- First segment of the longest finger on a posable hand; it carries two more, and ends 0.825 mm under a sensor sleeve of 16 mm outside diameter.
- Datum: knuckle axis z; x along the finger, y to the palm side. The next hinge is at x = 32. Both bend 0 to 80° toward y.
- Knuckle: a scoop of 7.225 mm radius in the palm, and an aluminium tongue 3 mm thick, disc radius 6.7. Its edges are chamfered 0.2 mm, which leaves 2.6 mm of the thickness to bear. Its 4.4 mm wide stop shoulders lie 3.3 mm ahead of the axis. A spring washer needs 0.1 mm beside the tongue.
- Pivot: M2 x 10 pan-head screw, thin nut 4 mm across flats.
- Next segment: a ball of 6.775 mm radius and a tongue whose 7.5 x 3 mm tang reaches 15 mm back from its axis.
- On the -z side: a 1.8 mm wide tape on edge, and a socket 8.2 x 4.2 x 1.8 mm at x = 16.
- Load: 20 N pushing back, 95 mm from the knuckle.
- Ten a year.

At the knuckle 20 N x 95 mm = 1.9 N m presses the tongue's shoulder on the slot's floor with about 523 N, or 46 MPa. Maple takes about 54 along the grain, so the piece is turned from dowel with the grain lengthwise.

The shaft is 14.35 mm across and starts in a 13.95 mm ball. A 3.1 mm slot leaves the washer its 0.1 mm. The far end is scooped to 7.025 mm radius for the next ball, with a mortise 3.08 mm wide for the glued tang. Between slot floor and mortise 13.6 mm stay solid.

Both ends are milled back on the palm side at 40°, half the bend, with 0.3 mm to spare, so neighbours meet without touching.

The screw's head sits in a recess on the +z side. On the other side a slot keeps the nut from turning, and the screw's end stays below the floor of a channel, 5 mm wide and 1.6 deep, that takes tape and socket. A flat on the ball lets the tape swing.

The model, in CadQuery:

```python
"""Long root."""

import math
import cadquery as cq

SKIN = 0.825
CHANNEL_W, CHANNEL_DEPTH = 5, 1.6
CHEEK_FLAT = 8.6  # the connecting tape swings over a flat of this diameter on the ball
PIVOT_L = 10
BEND, TANG, THICKNESS, FLOOR = 80, 7.5, 3, 3.3  # the finger tongue
LENGTH, ROOT_D = 32, 16  # length from hinge to hinge, diameter over the skin
MIDDLE_ROOT_D = 15.6  # the segment that follows
BALL_STEP = 0.2  # the ball is this much slimmer than its shaft
SCOOP_PLAY = 0.25
SCOOP_BACK = 4  # a segment's wood ends this far before the next hinge
MITRE_GAP = 0.3  # each piece stays this far from the plane that halves the full bend
SLOT_PLAY, MORTISE_PLAY = 0.1, 0.08  # over the tongue's thickness; the washer takes up the slot's, glue fills the mortise's
MORTISE_R, MORTISE_END = 1.25, 15.1
MORTISE_ROUNDS = 2  # the mortise is this much longer than its tang is wide
PIVOT_HOLE = 2.1
PIVOT_RECESS = 4.2
PIVOT_HEAD = 4.7  # the face that the head bears on, from the slot's middle
NUT_T = 1
NUT_PROUD = 0.1
NUT_SLOT_W, NUT_SLOT_L = 4.1, 6.5  # keeps the nut from turning


def mitre(x, bend, side, gap):
    """The plane that halves a hinge's full bend, moved gap into the piece after it (side 1) or before it (-1), and facing that piece."""
    half = math.radians(bend / 2)
    normal = cq.Vector(side * math.cos(half), -math.sin(half), 0)
    return cq.Plane(cq.Vector(x, 0, 0) + normal * gap, (0, 0, 1), normal)


def ball_r(root_d):
    return root_d / 2 - SKIN - BALL_STEP


wood_r = ROOT_D / 2 - SKIN
ball, end = ball_r(ROOT_D), LENGTH - SCOOP_BACK
channel_floor = wood_r - CHANNEL_DEPTH
pivot_nut = PIVOT_L - PIVOT_HEAD - NUT_T - NUT_PROUD  # the face that the nut bears on, from the slot's middle

# The scoop and the mortise that a segment's ball and tongue need in the piece before it
mortise = (
    cq.Workplane("XY")
    .box(MORTISE_END, TANG + MORTISE_ROUNDS, THICKNESS + MORTISE_PLAY)
    .edges("|X")
    .fillet(MORTISE_R)
    .translate((-MORTISE_END / 2, 0, 0))
)
seat = cq.Workplane("YZ").sphere(ball_r(MIDDLE_ROOT_D) + SCOOP_PLAY).union(mortise)

wood = cq.Workplane("YZ", origin=(MITRE_GAP, 0, 0)).circle(wood_r).extrude(end - MITRE_GAP)
for plane in (mitre(0, BEND, 1, MITRE_GAP), mitre(LENGTH, BEND, -1, MITRE_GAP)):
    wood = wood.intersect(cq.Workplane(plane).rect(2 * LENGTH, 2 * LENGTH).extrude(2 * LENGTH))
wood = wood.cut(seat.translate((LENGTH, 0, 0)))
wood = wood.union(cq.Workplane("YZ").sphere(ball))

slot = (
    cq.Workplane("XY")
    .box(2 * ROOT_D, 2 * ROOT_D, THICKNESS + SLOT_PLAY)
    .translate((FLOOR - ROOT_D, 0, 0))
)
channel = (
    cq.Workplane("XY", origin=(LENGTH / 2, 0, -channel_floor))
    .slot2D(LENGTH, CHANNEL_W)
    .extrude(-ball)
)
cheek = cq.Workplane("XY", origin=(0, 0, -channel_floor)).circle(CHEEK_FLAT / 2).extrude(-ball)
nut = cq.Workplane("XY", origin=(0, 0, -pivot_nut)).slot2D(NUT_SLOT_L, NUT_SLOT_W, 90).extrude(-ball)
head = cq.Workplane("XY", origin=(0, 0, PIVOT_HEAD)).circle(PIVOT_RECESS / 2).extrude(ball)
pivot = cq.Workplane("XY").circle(PIVOT_HOLE / 2).extrude(ROOT_D, both=True)

result = wood.cut(slot).cut(channel).cut(cheek).cut(nut).cut(head).cut(pivot)
```
